We need 500,000 front covers a year for a 400 V contactor; each keeps a 12 mm finger off live metal, stops ten screws from backing out, guides wires in and keeps 8 mm of air between poles. From the panel (Z) and the product's centre, it sits on a 45 x 62.5 mm housing at Z 70.5, whose terminal bays, 7.9 mm wide at 8.7 mm pitch, open up and down, and to the front beyond |Y| 18.4, and have floors from Z 49 to 47.5 with slots 3.4 mm wide at |Y| 27.6 to 29.3. The screws stand at |Y| 22.5, with 5.4 mm heads up to Z 68.9 and 6.8 mm collars whose front is at Z 65.4; wires enter clamps 5 mm wide at Z 54.6 to 57.4, an add-on block needs an opening 14.9 x 7.8 mm centred at X -0.95, Y 0, and its clips need slots at |Y| 8.8 to 10.6 left of that centre and 6.9 to 10.6 right of it.

One moulding can do all four jobs, so the cover grows a guard down into every bay. Flame-retardant, glass-filled PA6 suits the neighbouring arcs, and two slides form the wire mouths and barbs.

Each guard is 7.5 mm wide in its 7.9 mm bay. Its funnel narrows from 5.6 x 7.5 mm to 4.7 x 2.8 mm, so a wire meets the clamp squarely. A tab 3 mm wide and 0.9 mm thick passes through the slot in the floor and hooks under it with a 0.5 mm barb and 0.2 mm of play. Ten such tabs hold the cover.

Round each screw a shroud ends 0.2 mm in front of the collar. Its 5.7 mm bore passes the head but not the 6.8 mm collar, which keeps the screw in; the bore widens to 6.3 mm at the front for the driver. The shroud also lengthens the air path between neighbouring heads. The middle field is hollowed to a 1.2 mm wall, with stepped slots above and below the opening for the add-on block's clips.

CAD program (FreeCAD, mm):

```python
"""Front cover."""

import math

import FreeCAD as App
import Part
from FreeCAD import Vector

WIDTH, HEIGHT, DEPTH, BODY_HEIGHT = 45, 68, 75, 62.5
SIDE, TOP, BODY_TOP = WIDTH / 2, HEIGHT / 2, BODY_HEIGHT / 2
PITCH, ROW = 8.7, 22.5
COLUMNS = [k * PITCH for k in range(-2, 3)]
POLES = COLUMNS[:4]
WALL = 1.2
DRAFT = 0.6
PLAY = 0.1
INSIDE = SIDE - WALL
SEAM_Z = 47.5
RIB_T = 1.4
STRAP_T = 1.5
JAW_Z = 57.4
JAW_FACE = JAW_Z + STRAP_T
WIRE_W, WIRE_H = 5, 2.8  # room for one wire of 4 mm2 or two of 2.5 mm2, EN 60947-1
CAGE_Z = JAW_Z - WIRE_H
SHANK_L = 6
COLLAR_H = 0.5
HEAD_Z = JAW_FACE + SHANK_L
FRONT_Z = 70.5
BAY_Z = 49
ROOF_Y = 18.4
SIDE_NOTCH_W = 6
SIDE_NOTCH_Z = (69.1, 72.7)
BARB = 0.5
SNAP_PLAY = 0.2
FACE_Z, BROW_Y, BROW_MID_Z, BROW_END_Z, COVER_EDGE = 74.5, 15, 74.7, 73.7, 0.3
HOLLOW_Y, HOLLOW_Z, TUBE_D = 11.4, 72.1, 8.5
DRIVER_D = 6.3
SHROUD_D, SHROUD_BORE, SHROUD_Z = 7.5, 5.7, HEAD_Z + COLLAR_H + 2 * PLAY
POCKET_W, POCKET_Y, POCKET_Z, NOTCH_W, NOTCH_Y, PIP_W, PIP_H = 7.7, 12.5, 73.1, 5.1, 16.2, 2.1, 0.4
WINDOW_X, WINDOW_H = (-8.4, 6.5), 7.8
KEY_Y, KEY_STEP_X, KEY_LEAD = (6.9, 8.8, 10.6), -0.9, (1, 0.6)  # stepped slots for an add-on block
COIL_SLOTS = [((17.8, 20.9), (HOLLOW_Y, POCKET_Y)), ((16.6, 19.7), (6.6, 8.1)), ((15.6, 21.2), (3.8, 5.1)),
              ((16, 19.4), (-5.4, -4.1)), ((17.8, 20.9), (-POCKET_Y, -HOLLOW_Y))]
COIL_HOLE_AT, COIL_HOLE_D = (18.1, -7.4), 2.6
RECESSES = [((-21.3, -9.6), (-10.7, -8.9), 1.1), ((-20.4, -19.1), (5.8, 10.9), 1), ((10.1, 11.4), (-10.9, -5.8), 1)]
SHALLOWS = [((-19.1, -17.7), (5.8, 10.9), 0.3), ((11.4, 12.3), (-10.9, -5.8), 0.3), ((-21.8, -8.7), (-11.7, 5), 0.15)]
FINGER_W, FINGER_Y, FINGER_END_Y, FINGER_ROOT_Z = 7.5, (26.4, 30), 28.3, 69
SLIT_W, SLIT_Z = 3.4, (69.9, 70.9)
MOUTH_W, FUNNEL_W, FUNNEL_Y, FUNNEL_Z = 4.7, 5.6, 28.7, (52.8, 60.3)
TAB_W, TAB_T, TAB_Z = 3, 0.9, 45.2
FORWARD = (0, 0, 1)
BACK = (0, 0, -1)


def span(size, middle=0):
    return middle - size / 2, middle + size / 2


def outline(corners):
    """A closed polygon."""
    points = [Vector(*corner) for corner in corners]
    return Part.makePolygon(points + points[:1])


def box(x, y, z, way=None):
    """The solid between three pairs of sizes; with a way, it narrows by the draft in that direction."""
    (x0, x1), (y0, y1), (z0, z1) = x, y, z
    if not way:
        return Part.makeBox(x1 - x0, y1 - y0, z1 - z0, Vector(x0, y0, z0))
    lean = (z1 - z0) * math.tan(math.radians(DRAFT))
    rear, front = (0, lean) if way == FORWARD else (lean, 0)
    # A wedge tapers along y, so it is turned to stand along z
    wedge = Part.makeWedge(x0 + rear, z0, -y1 + rear, -y1 + front, x0 + front,
                           x1 - rear, z1, -y0 - rear, -y0 - front, x1 - front)
    return wedge.rotated(Vector(0, 0, 0), Vector(1, 0, 0), 90)


def terminal_guard():
    """The guard over one terminal: it leads the wire into the cage, shuts cage and strap in and snaps under the bay's floor."""
    tab, catch = FINGER_END_Y + TAB_T, SEAM_Z - SNAP_PLAY
    finger = box(span(FINGER_W), FINGER_Y, (BAY_Z + 3 * PLAY, FRONT_Z), BACK)
    finger = finger.fuse(box(span(FINGER_W), (FINGER_END_Y, BODY_TOP), (FINGER_ROOT_Z, FRONT_Z), BACK)).removeSplitter()
    finger = finger.cut(box(span(WIRE_W + 2 * PLAY), (0, FINGER_END_Y), (BAY_Z, FRONT_Z), FORWARD))
    funnel = []
    for y, width, (rear, front) in ((FUNNEL_Y, MOUTH_W, (CAGE_Z, JAW_Z)), (FINGER_Y[1], FUNNEL_W, FUNNEL_Z)):
        funnel.append(outline([(width / 2, y, rear), (width / 2, y, front), (-width / 2, y, front), (-width / 2, y, rear)]))
    finger = finger.cut(Part.makeLoft(funnel, True, True))
    finger = finger.cut(box(span(MOUTH_W), (ROW, FUNNEL_Y), (CAGE_Z, JAW_Z)))
    profile = [(FINGER_END_Y + PLAY, TAB_Z), (tab, TAB_Z), (tab + BARB, catch - BARB), (tab + BARB, catch), (tab, catch),
               (tab, BAY_Z + WALL), (FINGER_END_Y, BAY_Z + WALL)]
    snap = Part.Face(outline([(-TAB_W / 2, y, z) for y, z in profile])).extrude(Vector(TAB_W, 0, 0))
    # The shroud round the screw's head keeps 8 mm of air between the poles
    shroud = Part.makeCone((SHROUD_D - PLAY) / 2, SHROUD_D / 2, FRONT_Z - SHROUD_Z, Vector(0, ROW, SHROUD_Z))
    return finger.multiFuse([snap, shroud]).removeSplitter()


finger = terminal_guard()
brow = Part.makePolygon([Vector(-SIDE, y, z) for y, z in (
    (BROW_Y, DEPTH), (BROW_Y, FACE_Z), (0, FACE_Z), (0, FRONT_Z), (BODY_TOP, FRONT_Z), (BODY_TOP, BROW_END_Z))])
arc = Part.Arc(Vector(-SIDE, BODY_TOP, BROW_END_Z), Vector(-SIDE, ROW, BROW_MID_Z), Vector(-SIDE, BROW_Y, DEPTH))
cover = Part.Face(Part.Wire(brow.Edges + [arc.toShape()])).extrude(Vector(WIDTH, 0, 0))
cover = cover.common(box(span(WIDTH), span(BODY_HEIGHT), (FRONT_Z, DEPTH + WALL), FORWARD)).removeSplitter()
cover = cover.makeFillet(COVER_EDGE, [e for e in cover.Edges if e.CenterOfMass.y > NOTCH_Y and e.CenterOfMass.z > POCKET_Z])

# Hollow back, with a tube round each screw, and ribs on the barriers and on the roof's edge
cover = cover.cut(box(span(2 * INSIDE), (0, FINGER_Y[0]), (FRONT_Z, HOLLOW_Z)))
cover = cover.cut(box(span(2 * INSIDE), (0, HOLLOW_Y), (FRONT_Z, FACE_Z - WALL)))
ribs = [box(span(2 * INSIDE), span(RIB_T, ROOF_Y), (FRONT_Z, HOLLOW_Z))]
for x in COLUMNS:
    ribs.append(Part.makeCylinder(TUBE_D / 2, HOLLOW_Z - FRONT_Z, Vector(x, ROW, FRONT_Z)))
    ribs.append(box(span(DRIVER_D, x), (ROW, FINGER_Y[0]), (FRONT_Z, HOLLOW_Z)))
for x in POLES:
    ribs.append(box(span(WALL, x + PITCH / 2), (HOLLOW_Y, FINGER_Y[0]), (FRONT_Z, HOLLOW_Z)))
cover = cover.multiFuse(ribs).removeSplitter()

# Each terminal has a guard, a marker pocket and a hole for the screwdriver
cover = cover.multiFuse([finger.translated(Vector(x, 0, 0)) for x in COLUMNS]).removeSplitter()
for x in COLUMNS:
    cover = cover.cut(box(span(SLIT_W, x), (FINGER_END_Y, TOP), SLIT_Z))
    cover = cover.cut(box(span(POCKET_W, x), (POCKET_Y, BROW_Y), (POCKET_Z, DEPTH)))
    cover = cover.cut(box(span(NOTCH_W, x), (BROW_Y, NOTCH_Y), (POCKET_Z, DEPTH + WALL)))
cover = cover.multiFuse([box(span(PIP_W, x), (BROW_Y, NOTCH_Y), (POCKET_Z, POCKET_Z + PIP_H)) for x in COLUMNS]).removeSplitter()
for x in COLUMNS:
    cover = cover.cut(Part.makeCone(SHROUD_BORE / 2, DRIVER_D / 2, DEPTH - SHROUD_Z, Vector(x, ROW, SHROUD_Z)))
key = [(WINDOW_X[0], KEY_Y[2]), (WINDOW_X[0], KEY_Y[1]), (KEY_STEP_X - KEY_LEAD[0], KEY_Y[1]), (KEY_STEP_X, KEY_Y[1] - KEY_LEAD[1]),
       (KEY_STEP_X, KEY_Y[0]), (WINDOW_X[1], KEY_Y[0]), (WINDOW_X[1], KEY_Y[2])]
cover = cover.cut(Part.Face(outline([(x, y, FRONT_Z) for x, y in key])).extrude(Vector(0, 0, DEPTH - FRONT_Z)))
cover = cover.fuse(cover.mirror(Vector(0, 0, 0), Vector(0, 1, 0))).removeSplitter()

# Middle field: label recesses, the add-on block's opening, and openings for coil accessories
pads = [box((max(x[0] - WALL, -INSIDE), x[1] + WALL), (y[0] - WALL, y[1] + WALL), (HOLLOW_Z, FACE_Z - WALL))
        for x, y, depth in RECESSES]
cover = cover.multiFuse(pads).removeSplitter()
for x, y, depth in RECESSES + SHALLOWS:
    cover = cover.cut(box(x, y, (FACE_Z - depth, FACE_Z)))
for x, y in [(WINDOW_X, span(WINDOW_H)), *COIL_SLOTS]:
    cover = cover.cut(box(x, y, (HOLLOW_Z, FACE_Z)))
cover = cover.cut(Part.makeCylinder(COIL_HOLE_D / 2, FACE_Z - HOLLOW_Z, Vector(*COIL_HOLE_AT, HOLLOW_Z)))
cover = cover.cut(box((INSIDE, SIDE), span(SIDE_NOTCH_W), SIDE_NOTCH_Z))

result = cover.removeSplitter()
Part.show(result)
```
